Background: a hand-turned burette gears its wheels down before they move the piston. This is the large wheel of that reduction.

Requirements, with lengths along the shaft from the face of its bearing bush:
- meshes with an idler of 17 teeth, module 0.8, pressure angle 20°, 9 mm wide, starting at 0.2; shaft centres 20.8 mm apart;
- sits on a 5.95 mm shaft and is locked to it by a 2 x 10 spring pin through a cross hole at 9.7;
- the next pinion on the shaft begins at 13.8;
- a rack passes in front of the shaft, and anything over 6 mm in radius must end before 13;
- the housing wall is 17.5 mm behind the shaft's axis;
- worst torque 3.1 N m, when a wheel is forced against its stop; normally a tenth of that;
- greased, indoors;
- 2,000 a year.

The centres fix the tooth count: 2 x 20.8 / 0.8 - 17 = 35. That makes the wheel 29.6 mm across its tips, which leaves 2.7 mm to the housing.

At 3.1 N m the teeth carry 3,100 / 14 = 221 N. With teeth 7 mm wide and a form factor of 0.37, the bending stress is 221 / (7 x 0.8 x 0.37) = 107 MPa. Free-cutting brass can take that for a rare overload, and it turns and hobs easily. The idler is 9 mm wide and starts level with the gear, so end play uncovers only a few tenths of a millimetre of the face.

A pin through the toothed part would need a hole across the full 30 mm. I let a hub 12 mm across stand 5 mm beyond the teeth and put the hole in the middle of it, 9.5 mm from the gear's end. The 10 mm pin then stays inside the hub. The whole gear is 12 mm long and ends 1.6 mm short of the pinion.

The part in CadQuery (millimetres):

```python
"""Gear; z from its toothed end, which lies 0.2 mm from the face of the bearing bush."""

from math import acos, cos, pi, radians, sin, tan
import cadquery as cq

MODULE = 0.8
PRESSURE_ANGLE = 20
BACKLASH = 0.05
GEAR_TEETH = 35
TOOTH_W = 7
GEAR_L = 12
GEAR_HUB_R = 6
GEAR_BORE = 6
PIN_D = 2
PIN_Z = (TOOTH_W + GEAR_L) / 2


def toothed(teeth):
    """The outline of a spur wheel."""
    pitch = MODULE * teeth / 2
    base, root, tip = pitch * cos(radians(PRESSURE_ANGLE)), pitch - 1.25 * MODULE, pitch + MODULE

    def flank(r, side, middle):
        angle, working = acos(min(base / r, 1)), radians(PRESSURE_ANGLE)
        a = middle + side * ((pi * MODULE / 2 - BACKLASH) / (2 * pitch) + tan(working) - working - tan(angle) + angle)
        return r * cos(a), r * sin(a)

    step = 2 * pi / teeth
    outline = cq.Workplane("XY").moveTo(*flank(root, -1, 0))
    for a in [i * step for i in range(teeth)]:
        outline = (
            outline.threePointArc(flank(pitch, -1, a), flank(tip, -1, a))
            .lineTo(*flank(tip, 1, a))
            .threePointArc(flank(pitch, 1, a), flank(root, 1, a))
            .lineTo(*flank(root, -1, a + step))
        )
    return outline.close()


teeth = GEAR_TEETH
hub_r = GEAR_HUB_R

hub = cq.Workplane("XY").circle(hub_r).extrude(GEAR_L)
pin = cq.Workplane("YZ", origin=(0, 0, PIN_Z)).circle(PIN_D / 2).extrude(2 * hub_r, both=True)

gear = (
    toothed(teeth)
    .extrude(TOOTH_W)
    .union(hub)
    .faces(">Z")
    .workplane(origin=(0, 0, GEAR_L))
    .hole(GEAR_BORE)
    .cut(pin)
)

result = gear
```
